Four of these carry a slide table on its rail; 2,400 a year. Each circulates 28 balls of 5 mm.

Datum: the middle of the loaded row, x along the rail, y away from it, z up. The rail's face is at y = −1. The table's ceiling is at z = 10 and its side wall at y = 23.5. Two M6 screws come down from the table at x = ±18.75, y = 9.5. On one side of the table, the wall is at y = 24 instead, and set screws press on the block's back at z = 0, x = 0 and ±18.75. The base passes below z = −11.5, and the next block's middle is 107 mm away.

Plastic covers will line the turns with a 1.2 mm wall, roof the track and bolt to the ends with one M3 each, at y = 17, z = −3. A bent 1.2 mm spring wire, which keeps the loaded balls in, hooks into the block at x = ±38.5, y = 7. The worst side load is 644 N.

Nine balls stand on the 47 mm straight, but the outer two lie where the raceway's ends have fallen away by about 0.014 mm, more than the loaded balls give. Seven share the 644 N, 92 N each. The raceway must be hard, so the block is 100Cr6: track milled soft, raceway induction-hardened, then raceway and seats ground.

The balls run round an oval island with turns of 8.25 mm radius. The island rises to z = 10, meets the table's ceiling and holds both M6 threads, so the screws pull right beside the loaded row. The rest of the block stops at z = 2.8 to leave room for the roofs.

The raceway is a gothic arch of 2.6 mm radius. Over its last 5 mm at each end it falls away by 0.03, so balls take up load gently.

The return straight needs no plastic liner, which leaves 4.35 mm of steel where the set screws press. One wire hook stands in a 1.25 mm hole and the other in a 3 x 2 slot, because a bent wire's span varies. The block is 83 mm long.

The model, in build123d:

```python
"""Guide block. The origin is the middle of the loaded row; the rail lies toward -y."""

import math
from build123d import *

LEAD_IN, SMALL_LEAD_IN, EDGE_BREAK = 0.5, 0.3, 0.2  # the outer edges of milled pieces are broken too, but drawn sharp
SIDES = (-1, 1)
TAP_DRILL = {3: 2.5, 5: 4.2, 6: 5.0, 8: 6.8, 10: 8.5}
RAIL_W = 32
BALL_Z = 51.5
BALL_D = 5
BALL_PLAY = 0.15
RACE_GAP = 1  # from the loaded row to the rail's and the block's face
BALL_Y = RAIL_W / 2 + RACE_GAP
ARCH_R, CONTACT_ANGLE = 0.52 * BALL_D, 45  # gothic arch
ARCH_Y, ARCH_Z = ((ARCH_R - BALL_D / 2) * f(math.radians(CONTACT_ANGLE)) for f in (math.cos, math.sin))  # each flank's centre, behind the ball's
CROWN, CROWN_L = 0.03, 5  # the block's raceway falls away at each end, so that balls take up their load gently
BLOCK_RELIEF_W, BLOCK_RELIEF_TO = 1.5, 3.8
STRAIGHT, TURN_R = 47, 8.25
TRACK_HALF = BALL_D / 2 + BALL_PLAY
CORE_R, RAMP_ANGLE = TURN_R - TRACK_HALF, 30
LINER_T, LINER_GAP = 1.2, 0.15
POCKET_R = TURN_R + TRACK_HALF + LINER_T + LINER_GAP
BACK_WALL_Y, POCKET_FILLET = 2 * TURN_R + TRACK_HALF, 1.1  # the return straight has no liner, so the preload screws bear on 4.35 of steel
WIRE_X = 38.5
WIRE_HOOK_Y = 7
WIRE_HOOK_Z = -6.5
WIRE_HOLE = 1.25
WIRE_SLOT_W = 3
HOOK_SLOT_W = 2
HOOK_SLOT_Y = WIRE_HOOK_Y + (HOOK_SLOT_W - WIRE_HOLE) / 2  # the flank that the hook pulls on is in line with the other hook's hole
BLOCK_L, BLOCK_BOTTOM, BLOCK_RIM = 83, -8, 2.8
BOLT_Y = 17
BOLT_Z = -3
BOLT_THREAD_DEPTH = 4.5
BOLT_DRILL_DEPTH = 6
CHANNEL_Y = 40.5
CEILING_Z = 61.5
GUIDE_SCREW_PITCH = 37.5
GUIDE_SCREW_Y = 26.5
WIRE_HOOKS = [(e * WIRE_X, WIRE_HOOK_Y) for e in SIDES]
BLOCK_Y, BLOCK_TOP = CHANNEL_Y - BALL_Y, CEILING_Z - BALL_Z
BLOCK_SCREWS = [(i * GUIDE_SCREW_PITCH / 2, GUIDE_SCREW_Y - BALL_Y) for i in SIDES]


def on_face(normal, level, points):
    """Places on the face with that outward normal; points are its two other coordinates, in the order x, y, z."""
    k, sign = "XYZ".index(normal[1]), 1 if normal[0] == "+" else -1
    way = tuple(sign * (i == k) for i in range(3))
    return Locations(*[Plane((*p[:k], level, *p[k:]), z_dir=way).location for p in points])


def hole_cutter(steps, point=0, lead=LEAD_IN):
    """What a hole takes away below z = 0: steps of (diameter, depth), a drill's point angle, a chamfered mouth."""
    outline, top = [(0, 0)], 0
    if lead:
        outline, top = [(0, 0), (steps[0][0] / 2 + lead, 0)], lead
    for d, depth in steps:
        outline += [(d / 2, -top), (d / 2, -depth)]
        top = depth
    outline.append((0, -top - (steps[-1][0] / 2 / math.tan(math.radians(point / 2)) if point else 0)))
    return Solid.revolve(Face(Wire.make_polygon([(r, 0, z) for r, z in outline])), 360, Axis.Z)


def hole(*steps, point=0, lead=LEAD_IN):
    add(hole_cutter(steps, point, lead), mode=Mode.SUBTRACT)


def crowned_flank():
    """The radius of a flank of the block's raceway along x, as (x, radius)."""
    half = [(STRAIGHT / 2 - CROWN_L, ARCH_R), (STRAIGHT / 2, ARCH_R + CROWN), (BLOCK_L / 2, ARCH_R + CROWN)]
    return [*[(-x, r) for x, r in reversed(half)], *half]


def core_plan(grow=0.0):
    """The island that the balls run round: an oval, widened by two ramps to the raceway's face."""
    r, a, face = CORE_R + grow, math.radians(RAMP_ANGLE), RACE_GAP - grow
    x, y = STRAIGHT / 2 + r * math.sin(a), TURN_R - r * math.cos(a)
    foot = x - (y - face) / math.tan(a)
    with BuildSketch() as plan:
        with BuildLine():
            Polyline((0, face), (foot, face), (x, y))
            ThreePointArc((x, y), (STRAIGHT / 2 + r, TURN_R), (STRAIGHT / 2, TURN_R + r))
            Line((STRAIGHT / 2, TURN_R + r), (0, TURN_R + r))
            mirror(about=Plane.YZ)
        make_face()
    return plan.sketch


core = Plane.XY.offset(-TRACK_HALF) * core_plan()
with BuildPart() as block:
    with BuildSketch(Plane.XY.offset(BLOCK_BOTTOM)):
        with Locations((0, RACE_GAP)):
            Rectangle(BLOCK_L, BLOCK_Y - RACE_GAP, align=(Align.CENTER, Align.MIN))
    extrude(amount=BLOCK_RIM - BLOCK_BOTTOM)
    # Ball track, with room for the covers' liners in the turns, and slots for the retainer wire's arms
    with BuildSketch(Plane.XY.offset(-TRACK_HALF)) as track:
        with Locations((0, TURN_R)):
            SlotCenterToCenter(STRAIGHT, 2 * POCKET_R)
        with Locations((0, BACK_WALL_Y)):
            Rectangle(STRAIGHT, BLOCK_Y, align=(Align.CENTER, Align.MIN), mode=Mode.SUBTRACT)
        fillet(track.vertices().group_by(Axis.Y)[-1], POCKET_FILLET)
        with Locations([(x, 0) for x, _ in WIRE_HOOKS]):
            RectangleRounded(WIRE_SLOT_W, 2 * HOOK_SLOT_Y + HOOK_SLOT_W, HOOK_SLOT_W / 2)
    extrude(amount=BLOCK_TOP, mode=Mode.SUBTRACT)
    extrude(core, amount=BLOCK_TOP + TRACK_HALF, dir=(0, 0, 1))
    # One hook stands in a hole, the other in a slot, which takes up the bent wire's span
    with on_face("+Z", -TRACK_HALF, WIRE_HOOKS[:1]):
        hole((WIRE_HOLE, -TRACK_HALF - WIRE_HOOK_Z), point=140, lead=0)
    with BuildSketch(Plane.XY.offset(WIRE_HOOK_Z)):
        with Locations((WIRE_X, HOOK_SLOT_Y)):
            SlotOverall(WIRE_SLOT_W, HOOK_SLOT_W)
    extrude(amount=-TRACK_HALF - WIRE_HOOK_Z, mode=Mode.SUBTRACT)
    # Raceway: the relief at its root, and two crowned flanks
    with BuildSketch(Plane.YZ):
        SlotOverall(2 * BLOCK_RELIEF_TO, BLOCK_RELIEF_W)
    extrude(amount=BLOCK_L / 2, both=True, mode=Mode.SUBTRACT)
    for s in SIDES:
        centre = (0, -ARCH_Y, -s * ARCH_Z)
        with BuildSketch(Plane(centre, x_dir=(1, 0, 0), z_dir=(0, 0, 1))):
            Polygon((BLOCK_L / 2, 0), *reversed(crowned_flank()), (-BLOCK_L / 2, 0), align=None)
        revolve(axis=Axis(centre, (s, 0, 0)), revolution_arc=90, mode=Mode.SUBTRACT)
    with on_face("+Z", BLOCK_TOP, BLOCK_SCREWS):
        hole((6, BLOCK_TOP - BLOCK_BOTTOM), lead=SMALL_LEAD_IN)
    for normal, level in (("+X", BLOCK_L / 2), ("-X", -BLOCK_L / 2)):
        with on_face(normal, level, [(BOLT_Y, BOLT_Z)]):
            hole((3, BOLT_THREAD_DEPTH), (TAP_DRILL[3], BOLT_DRILL_DEPTH), point=140, lead=EDGE_BREAK)

result = block.part
```
